Three identical rods tie the two stands of a potato cutter together, and two of them also guide its carriage. 60,000 are needed a year.

- The stands' inner faces must be held 216 mm apart.
- Front stand: 16 mm thick, tapped M8, with a 2.5 mm relief at its inner face.
- In front of it, each rod also carries a removable grid: a 17 mm frame with 6.6 mm holes, 3.2 mm of washers and an M6 wing nut 4.5 mm high.
- Rear stand: 8.5 mm holes, 16 mm thick at two rods and 20 mm at the third, with M8 nuts 6.8 mm high drawn up to 15 N m.
- The carriage's sleeves have 12.2 mm bores, 42 mm long, and stop 2 mm from the front stand.
- Side load: 90 N at mid-span. Pull: up to 1,330 N.
- Wet with potato juice, greased, washed often.

One rod does three jobs: it spaces the stands, guides the carriage and ends in a stud for the grid. I turn it from bright 303 stainless bar, which machines freely and needs no coating that the sleeves would wear off. The bar is 12 mm, for 0.2 mm of play in the sleeves. Under 90 N at mid-span it sags about 0.1 mm.

The 216 mm between the shoulders sets the stands' spacing. In front come 14 mm of M8 and 32 mm of M6, so the stud stands about 5 mm past the wing nut. The rear thread is 28 mm long. That reaches through the 20 mm seat and its nut, so one rod fits all three places.

Tightening to 15 N m would spin a plain bar, so two flats 10 mm apart take a spanner. They start about 4 mm from the front shoulder, where the guide rods' sleeves cover them when the machine is shut.

The part in FreeCAD (millimetres):

```python
"""Rod. M6 for the wing nut and M8 into the front stand, M8 for the nut behind. z = 0 is the front shoulder."""

import FreeCAD as App
import Part
from FreeCAD import Vector

SPAN = 216
ROD_D = 12
ROD_THREAD = 8
STUD_D = 6
ROD_FRONT = 14
ROD_REAR = 28
STUD_L = 32
ROD_CHAMFER = 0.8
FLATS, FLAT_AT, FLAT_L, FLAT_R = 10, 11, 8, 4  # for a spanner: rods and their nuts are drawn up to 15 N m, with thread locker

bottom = -ROD_FRONT - STUD_L
top = SPAN + ROD_REAR
profile = [
    (0, bottom),
    (STUD_D / 2 - ROD_CHAMFER, bottom),
    (STUD_D / 2, bottom + ROD_CHAMFER),
    (STUD_D / 2, -ROD_FRONT),
    (ROD_THREAD / 2 - ROD_CHAMFER, -ROD_FRONT),
    (ROD_THREAD / 2, -ROD_FRONT + ROD_CHAMFER),
    (ROD_THREAD / 2, 0),
    (ROD_D / 2, 0),
    (ROD_D / 2, SPAN),
    (ROD_THREAD / 2, SPAN),
    (ROD_THREAD / 2, top - ROD_CHAMFER),
    (ROD_THREAD / 2 - ROD_CHAMFER, top),
    (0, top),
    (0, bottom),
]
rod = Part.Face(Part.makePolygon([Vector(r, 0, z) for r, z in profile]))
rod = rod.revolve(Vector(0, 0, 0), Vector(0, 0, 1), 360)

flats = []
for side in (-1, 1):
    x = side * (FLATS / 2 + FLAT_R)
    z0 = FLAT_AT - FLAT_L / 2
    z1 = FLAT_AT + FLAT_L / 2
    a = Vector(x - FLAT_R, -ROD_D, z0)
    b = Vector(x + FLAT_R, -ROD_D, z0)
    c = Vector(x + FLAT_R, -ROD_D, z1)
    d = Vector(x - FLAT_R, -ROD_D, z1)
    slot = Part.Wire([
        Part.Arc(a, Vector(x, -ROD_D, z0 - FLAT_R), b).toShape(),
        Part.LineSegment(b, c).toShape(),
        Part.Arc(c, Vector(x, -ROD_D, z1 + FLAT_R), d).toShape(),
        Part.LineSegment(d, a).toShape(),
    ])
    flats.append(Part.Face(slot).extrude(Vector(0, 2 * ROD_D, 0)))

result = rod.cut(flats)
Part.show(result)
```
